A flow meter must come out of a coolant line without cutting pipe. This part is the pipe's side of the union, drawn onto the meter by a loose nut. The datum is the meter's end face.

- Meter: flat face, 24 mm bore, G1 1/4 male thread. The stream flows into the meter and must reach it smoothly.
- Nut: its thread leaves 38.9 mm clear; its lip has a 34.2 mm bore and must pull on this part. It is tightened to 80 N·m, about 9.5 kN.
- Pipe: stainless 316 tube, 33.7 mm outside, 2 mm wall, starting 36 mm from the datum. The nut must slide back over it.
- The joint closes metal to metal, with a 28 × 2 mm O-ring that the meter's face has no groove for.
- Coolant 25% glycol, 5 to 65 °C, 10 bar; no yielding at 30 bar.
- 3,000 a year.

The nut needs something to pull on that still passes through its thread, so the collar is 38.5 mm across. Between it and the lip's 34.2 mm bore there is 245 mm² of bearing, which puts 9.5 kN at 39 MPa. A 4 mm thick collar sees 9,500 / (π × 33.7 × 4) = 22 MPa in shear.

Behind the collar the outside stays at the tube's 33.7 mm, so the nut slides back freely.

The O-ring goes in my face, in a groove 1.5 mm deep, squeezed 25% when the metal faces meet.

The bore narrows from the tube's 29.7 mm to the meter's 24 mm over 22 mm, about 7° a side, with a short straight length at each end. The weld end has the tube's own 2 mm wall.

It is turned from 316 hollow bar. The joint face is cut in a second set-up and the groove is milled.

The model, in CadQuery:

```python
"""Union tail. Its bore narrows gently to the meter's."""

import cadquery as cq

PIPE_D = 33.7
PIPE_WALL = 2
PIPE_BORE = PIPE_D - 2 * PIPE_WALL
PORT = 24
FACE_GROOVE_D, FACE_GROOVE_BORE, FACE_GLAND = 32, 26.6, 1.5  # the union closes metal to metal on an O-ring 28 x 2
TAIL_L, TAIL_COLLAR_D, TAIL_COLLAR_T = 36, 38.5, 4


def section(*points):
    """Half the section of a round piece, from (diameter, z) corners."""
    return cq.Workplane("XZ").polyline([(d / 2, z) for d, z in points]).close()


TAIL_OUTSIDE = [(PIPE_D, TAIL_L), (PIPE_D, TAIL_COLLAR_T), (TAIL_COLLAR_D, TAIL_COLLAR_T), (TAIL_COLLAR_D, 0)]
TAIL_INSIDE = [(PORT, 0), (PORT, TAIL_COLLAR_T + 2), (PIPE_BORE, TAIL_L - 8), (PIPE_BORE, TAIL_L)]


def make_ring(outside, bore, thickness):
    return cq.Workplane("XY").circle(outside / 2).circle(bore / 2).extrude(thickness)


tail = (
    section(*TAIL_OUTSIDE, *TAIL_INSIDE)
    .revolve(360, (0, 0, 0), (0, 1, 0))
    .cut(make_ring(FACE_GROOVE_D, FACE_GROOVE_BORE, FACE_GLAND))
)

result = tail
```
